Three hundred robots a year need a seat for the moving end of a cable chain, just ahead of the carriage. Taking the underside and front edge of the carriage's bridge, a bent channel of 4 mm steel with an 8 mm outside bend radius, as datum, the 100 mm wide chain end must rest level with that underside, with its two M5 screws 78 mm ahead of the edge and 25 mm either side of the chain's middle, and its floor reaching from 60 to 99 mm ahead. Allow 100 N from the chain in any direction as the carriage starts and stops; it acts at the chain end's pin, 130 mm ahead of the edge and 30 mm above the underside.

The chain end wants a seat level with the bridge's underside, so a flat plate welded beneath the bridge gives the height without a bend or a packing piece.

It is S235, laser-cut, 100 mm wide like the chain and 150 mm long. Of that, 100 mm stands ahead to carry the chain end's whole floor. The other 50 mm lies under the bridge, where the bend takes the first 8 mm and leaves 42 mm of flat contact to weld.

At 5 mm thick it can be tapped M5 directly. A force of 100 N up or down at the chain end's pin bends it where the flat contact begins, 138 mm behind the pin, with 13.8 N·m, or about 33 MPa, far below the steel's yield point of 235 MPa. The threads are cut after welding, and the plate is coated with the bridge. The corners have a 6 mm radius.

The part in FreeCAD (millimetres):

```python
"""Chain shoe."""

import FreeCAD as App
import Part
from FreeCAD import Vector

Z = Vector(0, 0, 1)

SHOE_Y, SHOE_T = (-350, -200), 5
WIDE_LINK = {"wide": 100, "screw": 5, "holes": ((52, -25), (52, 25))}
LONG_CHAIN_X, LONG_CHAIN_Y = -195, (-2290, -380)  # the fixed pin, the moving pin


def end_holes(link, middle, pin, way):
    """The screws of a chain's end that reaches from its pin toward way, as (across, along)."""
    return [(middle + across, pin + way * along) for along, across in link["holes"]]


def thread(part, points, way, m, depth):
    """Holes that are tapped over their whole depth."""
    return part.cut([Part.makeCylinder(m / 2, depth, p, way) for p in points])


LONG_MOVING_HOLES = end_holes(WIDE_LINK, LONG_CHAIN_X, LONG_CHAIN_Y[1], 1)


def make_chain_shoe():
    """z = 0 is the bridge's underside, y = -250 its front edge, with ahead toward -y, and x = -195 the chain's middle."""
    wide = WIDE_LINK["wide"]
    part = Part.makeBox(wide, SHOE_Y[1] - SHOE_Y[0], SHOE_T,
                        Vector(LONG_CHAIN_X - wide / 2, SHOE_Y[0], -SHOE_T))
    part = part.makeFillet(6, [e for e in part.Edges if e.BoundBox.ZLength > SHOE_T / 2])
    return thread(part, [Vector(x, y, 0) for x, y in LONG_MOVING_HOLES], -Z, WIDE_LINK["screw"], SHOE_T)


result = make_chain_shoe()
Part.show(result)
```
